Your gear is the last one before the output wheel in a small car's gearbox. It turns free on a fixed 2 mm steel pin, slightly greased.

All heights are from the motor's axis, which crosses the pin. Below you, another gear on the same pin offers a 3.7 mm collar at 1.9 to rest on. The motor's pinion also lies below, reaching up to height 2.6 from 5.2 to 10 mm out; keep at least 0.5 mm clear, since you can tilt. Above, the case stops you at 7.9. On a parallel axis 11.4 mm away are both your partners, module 0.5 and 20°: a 16-tooth pinion without shift, free from 1 to 5.4, which you follow at 1.875:1, and the 32-tooth output wheel, shift −0.2, from 5.4 to 7.5, which you drive at 2.286:1. The output stalls at 0.08 N m.

40,000 a year.

I stack three steps on one bore. A 6.4 mm hub stands on the collar from 1.9 to 3.3, which lifts the 30-tooth wheel 0.7 mm clear of the motor's pinion. The wheel is 1.4 mm thick and ends at 4.7, so the output wheel passes 0.7 above it. The 14-tooth pinion goes on to 7.6 and leaves 0.3 mm of end play under the case.

This pinion carries the largest tooth force among the spur gears. At stall the tooth force is 0.08 / 0.008 = 10 N over a face of 2.1 mm. With a form factor of 0.3 that is roughly 10 / (2.1 x 0.5 x 0.3) = 32 MPa, about half of what acetal yields at. A shift of +0.2 thickens the teeth at the root and matches the output wheel's −0.2.

The bore is 2.2 mm for free running, with a 0.3 mm lead-in at the hub. The piece is moulded, with the mould parted at the wheel's underside.

CAD program (CadQuery, mm):

```python
"""Third gear."""

import math
import cadquery as cq

PLAY = 0.2  # on the diameter of moulded running fits
LEAD_IN = 0.3  # chamfer at the mouth of a gear's bore
MODULE, PRESSURE_ANGLE, BACKLASH = 0.5, 20, 0.08
PINION_FORM = (1, 1.6)
WHEEL_FORM = (1.2, 1.45)
THIRD_Z = 30
THIRD_PINION_Z = 14
OUTPUT_SHIFT = 0.2
CROWN_LEVELS = (-4.1, -2.8, -1.65, 1.3, 1.9)  # underside, root and tips of the crown, top of its pinion and of its thrust collar
THIRD_LEVELS = (CROWN_LEVELS[-1], 3.3, 4.7, 7.6)  # hub, underside and top of the wheel, top of its pinion
THIRD_HUB_D = 6.4
PIN_D = 2


def polar(radius, degrees):
    return (radius * math.cos(math.radians(degrees)), radius * math.sin(math.radians(degrees)))


def gear_outline(teeth, form, shift=0.0):
    """Involute teeth, the first on +x."""
    pitch, angle = MODULE * teeth / 2, math.radians(PRESSURE_ANGLE)
    base, root, tip = pitch * math.cos(angle), pitch - (form[1] - shift) * MODULE, pitch + (form[0] + shift) * MODULE
    thickness = MODULE * (math.pi / 2 + 2 * shift * math.tan(angle)) - BACKLASH

    def half(radius):
        rolled = math.acos(min(1, base / radius))
        return math.degrees(thickness / (2 * pitch) + math.tan(angle) - angle - math.tan(rolled) + rolled)

    foot = root + 0.2 * MODULE  # the root is rounded from here down
    start = base if base > foot + 0.05 else foot
    mid = (start + tip) / 2
    outline = cq.Workplane("XY").moveTo(*polar(foot, -half(start)))
    for k in range(teeth):
        middle = 360 * k / teeth
        if start > foot:
            outline = outline.lineTo(*polar(start, middle - half(start)))
        outline = (
            outline.threePointArc(polar(mid, middle - half(mid)), polar(tip, middle - half(tip)))
            .lineTo(*polar(tip, middle + half(tip)))
            .threePointArc(polar(mid, middle + half(mid)), polar(start, middle + half(start)))
        )
        if start > foot:
            outline = outline.lineTo(*polar(foot, middle + half(start)))
        outline = outline.threePointArc(
            polar(root, middle + 180 / teeth), polar(foot, middle + 360 / teeth - half(start))
        )
    return outline.close()


hub, under, step, top = THIRD_LEVELS
wheel = gear_outline(THIRD_Z, WHEEL_FORM).extrude(step - under).translate((0, 0, under))
pinion = gear_outline(THIRD_PINION_Z, PINION_FORM, OUTPUT_SHIFT).extrude(top - step).translate((0, 0, step))
gear = (
    cq.Workplane("XY", origin=(0, 0, hub))
    .circle(THIRD_HUB_D / 2)
    .extrude(under - hub)
    .union(wheel)
    .union(pinion)
    .faces("<Z")
    .workplane()
    .cskHole(PIN_D + PLAY, PIN_D + PLAY + 2 * LEAD_IN, 90)
)

result = gear
```
